Two M8 screws hold an air unit and its plate, 3 kg together, to the side of a table rail, a 304 stainless tube whose 5 mm wall is too thin for a good thread; this piece backs the wall from inside. Measured from the rail's front end, which is open until the rail joins its leg, the screws sit 22 and 82 mm in, at mid-height of a hollow 66 mm high and 41 mm deep, and they reach 13 mm past the wall's outer face. The table is wiped daily with water, and 60 pieces are needed a year.

What the screws lack is length of thread. The wall gives 5 / 1.25 = 4 turns; a pad 6 mm thick brings the total to 11 mm, nearly nine turns and more than the screw's own diameter. The 13 mm of screw use all of it.

One plate 90 x 30 mm serves both screws, with 15 mm of metal from each hole's centre to the nearest edges. It begins only 7 mm inside the rail's open end, where a torch reaches it. A separate 30 mm pad for the second screw would begin 67 mm inside the tube.

It is laser cut from 304 stainless, like the rail it is welded to, and tumbled. The M8 holes are tapped after welding, through wall and pad in one pass, so that the thread runs on without a jump between them.

The model, in CadQuery:

```python
"""Rail pad. x runs along the rail, whose front end is at x = -112; z = 0 lies on the inside of its wall."""

import cadquery as cq

TAP_PAD, TAP_PAD_T = 30, 6  # welded inside the tubes and tapped with their walls
AIR_PLATE_SCREWS = (-90, -30)

RAIL_PAD_TAPS = [(y, 0) for y in AIR_PLATE_SCREWS]

front, rear = AIR_PLATE_SCREWS
result = (
    cq.Workplane("XY")
    .center((front + rear) / 2, 0)
    .rect(rear - front + TAP_PAD, TAP_PAD)
    .extrude(TAP_PAD_T)
    .edges("|Z")
    .fillet(3)
    .faces(">Z")
    .workplane(origin=(0, 0, 0))
    .pushPoints(RAIL_PAD_TAPS)
    .hole(8)
)
```
